Closes the underside of a quadcopter's hollow rear arm and protects its wires. One design must serve left and right arms: 100,000 a year. Dimensions are from the hinge axis and, downward, from the seam with the arm.

- Arm: 11.6 mm wide near the hinge and 16 mm at 78 mm; then a round pod, 22 mm outside and 19.8 mm inside, centred at 84 mm. Pilots for 1.4 mm tapping screws at 21 and 56 mm.
- Hinge post: 6.08 mm across at 6.4 mm below the seam, widening downward by 0.55° a side. The fork's lower jaw is at 6.8 mm.
- The cover forms the arm's lower bearing. The upper one is 12 mm higher; the rotor's 78 N mm puts about 6.4 N sideways on each.
- Lamp lens at 84 mm: 6 mm stem, 9 mm flange, shining down.
- The ground is 13.3 mm below the seam.

Symmetry about the arm's line lets one ABS moulding fit both sides, which saves a mould.

At the hinge a 2 mm floor carries a 6.18 mm bore, 0.1 mm over the post, with a lead-in below. Its face stops 0.1 mm short of the jaw, so the arm turns freely. The 6.4 N load is small for that floor.

The cover continues the arm's outline as a trough about 6 mm deep with 1.1 mm walls. Two bosses rise to the seam. Each screw head sits in a well under a 1.5 mm web, within the cover's outline.

Under the pod the cover becomes a rounded bowl 6.6 mm deep, which leaves 6.7 mm to the ground. A 6.2 mm hole takes the lens. On the outer side a 1 mm lip enters the pod with a little over 0.1 mm of clearance and locates the end that has no screw.

The part in CadQuery (millimetres):

```python
"""Rear arm cover."""

import math
import cadquery as cq

PLAY = 0.2  # between mouldings that pass each other
ARM_LENGTH = 84
POST_D = 5.8
POST_DRAFT = 0.55
HINGE_FIT, END_FLOAT = 0.1, 0.1  # across the greased post, to which the arms' core pins are gauged, and to each jaw
LEAD_IN = 0.3
ROOT_END = 9
ARM_TOP = 8.6
ARM_WALL = 1.1
ARM_BEVEL = 1.6
REAR_UNDER = 6.7
COVER_ROOT_R = 5.1
POD_R = 11
REAR_KEEL = [(6, 5.8, 3.8, 6.1), (25, 6, 3.9, 6.1), (45, 6.1, 4, 6.1), (56, 6.2, 4, 6.1), (62, 6.3, 4.1, 6.1), (67, 6.5, 4.2, 6), (72, 7, 4.3, 5.8), (78, 8, 4.8, 5.4)]
REAR_BOWL = 6.6
BOWL_FLAT_R = 6.5
COVER_SCREWS = (21, 56)
LENS_D = 6
BIG, SMALL = 1.7, 1.4  # tapping screws
CLEAR = {BIG: 1.9, SMALL: 1.6}
WELL = {BIG: 3.6, SMALL: 3.1}
WEB = 1.5  # under a screw's head


def lean(height, draft):
    return abs(height) * math.tan(math.radians(draft))


def peg(x, y, d, z0, z1, draft=0.7):
    """A boss or cored hole of diameter d at z0, narrowing toward z1."""
    base, way = cq.Vector(x, y, z0), cq.Vector(0, 0, math.copysign(1, z1 - z0))
    if not draft:
        return cq.Solid.makeCylinder(d / 2, abs(z1 - z0), base, way)
    return cq.Solid.makeCone(d / 2, d / 2 - lean(z1 - z0, draft), abs(z1 - z0), base, way)


def pin(x, y, d, z0, z1):
    return peg(x, y, d, z0, z1, 0)


def evenly(rows, count):
    """Rows at even steps of their first number, on curves through the given ones that never overshoot."""
    rates = [[(v - u) / (b[0] - a[0]) for u, v in zip(a, b)] for a, b in zip(rows, rows[1:])]
    slopes = [rates[0], *([2 * p * q / (p + q) if p * q > 0 else 0 for p, q in zip(a, b)] for a, b in zip(rates, rates[1:])), rates[-1]]
    out = []
    for i in range(count):
        at = rows[0][0] + (rows[-1][0] - rows[0][0]) * i / (count - 1)
        k = max(j for j in range(len(rows) - 1) if rows[j][0] <= at + 1e-9)
        h = rows[k + 1][0] - rows[k][0]
        t = (at - rows[k][0]) / h
        out.append([(1 + 2 * t) * (1 - t) ** 2 * a + t * (1 - t) ** 2 * h * p + t * t * (3 - 2 * t) * b + t * t * (t - 1) * h * q for a, b, p, q in zip(rows[k], rows[k + 1], slopes[k], slopes[k + 1])])
    return out


def well(x, y, size, z0, seat):
    """A counterbore from z0 up to a screw's seat, and the hole through the web above it."""
    return peg(x, y, WELL[size] + 2 * lean(seat - z0, 0.6), z0, seat, 0.6).fuse(pin(x, y, CLEAR[size], seat, seat + WEB + 0.1))


def post_d(depth):
    """The post's diameter so far below its top."""
    return POST_D + 2 * lean(depth - LEAD_IN, POST_DRAFT)


def beam(rows, wall, way):
    """An arm (way 1) or its cover (-1) between root and pod: upright flanks, crowned bevels and a flat."""
    rings = []
    for x, half, flat, high in evenly(rows, 19):
        rise = max(0, high - 8) * 0.05 * wall
        half, flat, high, base = half - wall, flat - 0.45 * wall, high - wall - rise, -0.5 * bool(wall)
        knee = high - ARM_BEVEL + 0.25 * wall
        shoulder = half - lean(knee, 2)
        side = [cq.Vector(x, y, way * z) for y, z in ((half, base), (shoulder, knee), ((shoulder + flat) / 2 + 0.05, (knee + high) / 2 + 0.1), (flat, high))]
        other = [cq.Vector(x, -p.y, p.z) for p in side]
        rings.append(cq.Wire.assembleEdges([
            cq.Edge.makeLine(other[0], side[0]),
            cq.Edge.makeLine(side[0], side[1]),
            cq.Edge.makeThreePointArc(side[1], side[2], side[3]),
            cq.Edge.makeLine(side[3], other[3]),
            cq.Edge.makeThreePointArc(other[3], other[2], other[1]),
            cq.Edge.makeLine(other[1], other[0]),
        ]))
    return cq.Solid.makeLoft(rings)


def root_block(r, end, z0, z1):
    return (
        cq.Workplane("XY", origin=(0, 0, z0))
        .moveTo(0, -r)
        .lineTo(end, -r)
        .lineTo(end, r)
        .lineTo(0, r)
        .threePointArc((-r, 0), (0, -r))
        .close()
        .extrude(z1 - z0, taper=0.6)
    )


def bowl(wall, depth):
    """The rounded underside of a pod."""
    top = 0.5 * bool(wall)
    rim = [(BOWL_FLAT_R - 0.3 * wall, wall - depth), (0, wall - depth), (0, top), (POD_R - wall, top), (POD_R - wall - 0.05, -1)]
    arc = cq.Edge.makeTangentArc(cq.Vector(*rim[-1]), cq.Vector(-0.12, -1), cq.Vector(*rim[0]))
    middle = arc.positionAt(0.5)
    return (
        cq.Workplane("XZ")
        .polyline(rim)
        .threePointArc((middle.x, middle.y), rim[0])
        .close()
        .revolve(360, (0, 0), (0, 1))
        .translate((ARM_LENGTH, 0, 0))
    )


rows = REAR_KEEL
under = REAR_UNDER
depth = REAR_BOWL

cover = (
    root_block(COVER_ROOT_R, ROOT_END - 1, 0, -under)
    .union(beam(rows, 0, -1))
    .union(bowl(0, depth))
    .cut(root_block(COVER_ROOT_R - ARM_WALL, ROOT_END - 1 - ARM_WALL, 0.5, 2 - under))
    .cut(beam(rows, ARM_WALL, -1))
    .cut(bowl(ARM_WALL, depth))
)
bore = post_d(END_FLOAT + ARM_TOP + under - LEAD_IN) + HINGE_FIT
cover = (
    cover.copyWorkplane(cq.Workplane(cq.Plane((0, 0, -under), (1, 0, 0), (0, 0, -1))))
    .pushPoints([(0, 0)])
    .cskHole(bore, bore + 2 * LEAD_IN, 90, 3)
)

# Screw bosses, a lip that centres it in the pod, and the lens's hole
floor = 0.6 - min(row[3] for row in rows if row[0] < 65)
for x in COVER_SCREWS:
    cover = cover.union(peg(x, 0, 5.2, floor, 0))
ledge = (
    cq.Workplane("XY", origin=(ARM_LENGTH + POD_R / 2, 0, -depth))
    .rect(POD_R, 9.2)
    .extrude(depth, taper=0.7)
    .cut(peg(ARM_LENGTH, 0, 2 * (POD_R - ARM_WALL - 1.25), 0.1, -depth - 0.1))
    .intersect(bowl(ARM_WALL / 2, depth))
)
lip = (
    cq.Workplane("XY", origin=(ARM_LENGTH, 0, 0))
    .circle(POD_R - ARM_WALL - 0.15)
    .circle(POD_R - ARM_WALL - 1.1)
    .extrude(1)
    .intersect(cq.Workplane("XY", origin=(ARM_LENGTH, 0, 0)).box(2 * POD_R, 8.6, 3, centered=(False, True, True)))
)
cover = cover.union(ledge).union(lip)
for x in COVER_SCREWS:
    cover = cover.cut(cq.Workplane(obj=well(x, 0, SMALL, -under - 0.1, -WEB)))
cover = cover.cut(pin(ARM_LENGTH, 0, LENS_D + PLAY, -depth, 0))

result = cover
```
